A screwed door closes a drone's fuel bay, and its joint has to keep petrol vapour away from the electrics next door. 40 of these drones are built a year. The doorway in the flat bulkhead is 180 × 70 mm with 18 mm corners; round it the door has a flat recess of 195 × 85 mm with 25.5 mm corners, which stands 2 mm off the bulkhead when six screws, 11.5 mm outside the doorway's edge, are tight. The screws run in M4 tee nuts, which sit in holes through the bulkhead and are open to the fuel bay. A spigot on the door, 179 × 69 mm, enters the doorway, and the door comes off for service and goes back on the same seal.

The gap is even and flat, and the door is light, so the seal must close under little force and spring back. I cut a single ring from 3 mm sheet of closed-cell NBR foam: open cells would let vapour through, and EPDM swells in petrol. Tightening the door to its 2 mm gap squeezes it by a third, which takes up small errors in bulkhead and door. One closed ring has no butt joint through which vapour could creep, as a strip of tape would.

The ring is 6 mm wide. Its inner edge is 181 × 71 mm, 0.5 mm outside the doorway, so the whole width bears on the bulkhead and the spigot doesn't rub it. Its outer edge is 193 × 83 mm. That leaves 1 mm in the recess for the foam to spread, and the ring passes inside the screws without holes.

So the ring doesn't seal the screws: with open nuts, vapour would creep from the fuel bay along their threads and round the nuts, and out under the door's rim. I therefore ask the bulkhead's designer to have the six tee nuts bedded in fuel-proof polysulphide sealant and their open ends capped with 2 mm of it, cast over greased screw tips so that the screws still come out. That is done before the bulkhead is built in, because the closed door hides the tips: the screws are run in through spacers 4.5 mm thick, like the door's rim, so that the tips stand as deep as they do in use. The caps stay on the nuts when the door comes off.

The ring is bonded to the door only, so it comes away with the door and isn't torn.

The model, in CadQuery:

```python
"""Door seal, uncompressed. x = 0 halves its thickness; z counts from the ground under the drone, with the doorway's middle at DOOR_Z."""

import cadquery as cq

DOORWAY, DOOR_Z = (180, 70, 18), 629  # over the tank, in the front bulkhead: width, height, corner
DOOR_SEAL = (6, 3)


def doorway(grown, thickness):
    width, height, corner = DOORWAY
    return (
        cq.Workplane("XY", origin=(0, 0, DOOR_Z))
        .box(thickness, width + 2 * grown, height + 2 * grown)
        .edges("|X")
        .fillet(corner + grown)
    )


outer, inner = doorway(DOOR_SEAL[0] + 0.5, DOOR_SEAL[1]), doorway(0.5, DOOR_SEAL[1])

result = outer.cut(inner)
```
